A quadcopter's cell hangs in an elastic strap against the underside of the frame. Something has to fill the gap between cell and frame and stop the cell from sliding.

- Frame: a flat land 13.4 mm wide and 9.4 mm long, with openings ahead of it and behind it.
- Cell: 12 mm wide, 7 mm high, 12.5 g, in a soft foil skin that must not be dented.
- The strap's inside, before it is stretched, is a U 14.8 mm wide. It lies 8.7 mm below the frame at its deepest, and its corners have a radius of 6.1 mm.
- Screw heads stand 1.3 mm below the frame, 18 mm ahead of the land's centre and 18 mm behind it. The cell must not rest on them.
- The cell is pushed in and pulled out lengthwise at every change, and the part must stay on the frame.
- 3,000 a year.

The strap's corners are round and the cell's nearly sharp, so the cell meets the strap's corners first and has to stretch it. From frame to frame the strap's inside is 2 x 2.6 + 3.14 x 6.1 + 2.6 = 27.0 mm long. To pass round the cell, with the cell's corners taken as 1 mm and a 2 mm pad squeezed by 0.5 mm, it must be about 28.4 mm long, or 5 % more. The strap's pull squeezes the pad, by an estimated 0.5 mm, and the pad presses the cell into the strap. It can give 2 - 1.3 = 0.7 mm before the cell touches the screw heads, so about 0.2 mm is left. Foam does this without denting the foil and grips it against sliding. It comes as self-adhesive sheet, so the pad needs no other fixing and is simply die cut.

The foam has to be a firm one. The strap is of TPU, 0.9 mm thick and on average about 5 mm wide. With a stiffness of some 20 N/mm², 5 % of stretch makes it pull with 20 x 0.05 x 0.9 x 5 = 4.5 N on each side, and 9 N on the pad's 12 x 8 = 96 mm² is about 0.09 N/mm². The foam should give no more than a quarter under that; a soft one would let the cell down on the screw heads. TPU can also be twice as stiff, so the foam must still be tried with the strap and a cell before the sheet is ordered.

At 12 x 8 mm it is as wide as the cell and leaves 0.7 mm of the land free all round, so no edge hangs over an opening where the cell could catch and peel it. The corners are rounded to 0.8 mm for the same reason.

The model, in build123d:

```python
"""Battery pad."""

from build123d import *

CELL_PAD = (12, 8, 2)  # the cell squeezes it by a quarter and stretches the loop by 5 %


def foam_pad(length, width, thickness):
    with BuildPart() as pad:
        with BuildSketch():
            RectangleRounded(length, width, 0.8)
        extrude(amount=thickness)
    return pad.part


result = foam_pad(*CELL_PAD)
```
